- One of five contact segments round a motor's commutator, 11 mm across; 2.5 million a year.
- Datum: the plane where the coil wires meet the segment. Distances run away from the coils.
- Two carbon brushes, 4.5 mm wide, run on it from 5.2 to 11.2 mm.
- Two enamelled wire ends, 0.73 mm thick, arrive at 5.83 mm radius. They are laid in while the coils are wound, and must then be gripped and connected for good.
- Phenolic is moulded under the segments, with a 5.03 mm bore. It is all that holds them, at up to 110 °C and 15,900 rpm. It offers 2.6 mm of depth beyond each end of the running face.
- Neighbouring segments must not touch.

A segment of about 0.5 g at 5.1 mm radius pulls outward with 0.5 g × 5.1 mm × 1,665² = 7 N. Phenolic doesn't bond well enough to copper to be trusted with that, so the bar is anchored at both ends by claws bent 50° into the resin. Two stand at the front and one, 2.8 mm wide, at the rear. They leave about 1.4 mm of resin over the bore.

The bar is blanked from 0.8 mm copper strip and pressed to its curve. Its running face is 8.8 mm long, from 2.6 to 11.4 mm, and covers the whole brush. Slits of 0.5 mm part it from its neighbours.

Between the front claws a hook, 1.6 mm wide, stands open during winding. It is then closed hot to a gap of 0.66 mm, less than the wire's 0.73 mm, so the wire is flattened and its enamel burnt off.

CAD program (build123d, mm):

```python
"""Commutator bar. As hot-staked, with its hook shut on the coils' ends.

The datum is z = 0, and z runs toward the coils: the brief's distances are negative here.
"""

import math
from build123d import *

CAN_L = 66.5
SHAFT_D = 5
TEETH = 5
TOOTH_ANGLE = 360 / TEETH
COMMUTATOR_D = 11
BAR_T = 0.8
BAR_L = 8.8
BAR_GAP = 0.5
BAR_BEND_R = 0.65
CLAW_ANGLE = 50  # three claws dive into the resin, and hold each bar at both ends against 7 N at full speed
CLAW_ROOT = 0.4
CLAW_L = 1.2
CLAW_W = 2.8  # of the rear claw, and between the two that flank the hook
CLAW_ROOM = 2.6  # of resin at each end of the bars
HOOK_W = 1.6
HOOK_L = 1.4
HOOK_GAP = 0.66  # as hot-staked: it flattens the wire


def radial(radius, angle):
    return Vector(radius, 0).rotate(Axis.Z, angle)


def half_section(corners):
    """A half section to be revolved, from corners (radius, z) or (radius, z, fillet)."""
    with BuildSketch(Plane.XZ) as sketch:
        with BuildLine():
            Polyline(*[corner[:2] for corner in corners], close=True)
        make_face()
        for corner in corners:
            if len(corner) == 3:
                fillet(sketch.vertices().sort_by_distance(corner[:2])[0], corner[2])
    return sketch.sketch


def bent_strip(corners, radii, thickness, plane=Plane.XY):
    """The section of a strip, from the corners and radii of its middle line."""
    with BuildSketch(plane) as sketch:
        with BuildLine():
            FilletPolyline(*corners, radius=radii)
        trace(line_width=thickness)
    return sketch.sketch


def bar_gaps(first=0):
    """The five slits between the bars."""
    with BuildSketch() as gaps:
        with PolarLocations(SHAFT_D / 2, TEETH, first):
            Rectangle(COMMUTATOR_D, BAR_GAP, align=(Align.MIN, Align.CENTER))
    return gaps.sketch


def claw_section(way, length=CLAW_L):
    """From the bar's middle to a claw's tip; way is 1 at the front and -1 at the rear."""
    radius, middle = COMMUTATOR_D / 2 - BAR_T / 2, -CLAW_ROOM - BAR_L / 2
    root, tip = middle + way * (BAR_L / 2 + CLAW_ROOT), radial(length, CLAW_ANGLE)
    return bent_strip([(radius, middle), (radius, root), (radius - tip.Y, root + way * tip.X)], BAR_BEND_R + BAR_T / 2, BAR_T, Plane.XZ)


def hook_section(angle, gap, length=HOOK_L):
    """From the bar's middle to the hook's tip. It is bent by angle round the wire at z = 0, and keeps its length."""
    radius, bend = COMMUTATOR_D / 2 - BAR_T / 2, (gap + BAR_T) / 2
    leg = math.pi * (HOOK_GAP + BAR_T) / 2 + length - bend * math.radians(angle)
    with BuildSketch(Plane.XZ) as sketch:
        with BuildLine():
            Line((radius, -CLAW_ROOM - BAR_L / 2), (radius, 0))
            fold = JernArc((radius, 0), (0, 1), bend, -angle)
            Line(fold @ 1, fold @ 1 + (fold % 1) * leg)
        trace(line_width=BAR_T)
    return sketch.sketch


def bar_strip(section, width):
    """A section swung round the commutator's axis, and cut to a width about +x."""
    with BuildPart() as strip:
        revolve(section.rotate(Axis.Z, -TOOTH_ANGLE / 2), Axis.Z, TOOTH_ANGLE)
        Box(2 * COMMUTATOR_D, width, CAN_L, mode=Mode.INTERSECT)
    return strip.part


angle = 180
gap = HOOK_GAP

outer, rear = COMMUTATOR_D / 2, -CLAW_ROOM - BAR_L
with BuildPart() as bar:
    add(bar_strip(claw_section(1), COMMUTATOR_D))
    Box(2 * COMMUTATOR_D, CLAW_W, CAN_L, mode=Mode.SUBTRACT)
    add(bar_strip(half_section([(outer - BAR_T, -CLAW_ROOM), (outer, -CLAW_ROOM), (outer, rear), (outer - BAR_T, rear)]), COMMUTATOR_D))
    extrude(bar_gaps(TOOTH_ANGLE / 2), amount=rear, mode=Mode.SUBTRACT)
    add(bar_strip(claw_section(-1), CLAW_W))
    add(bar_strip(hook_section(angle, gap), HOOK_W))

result = bar.part
```
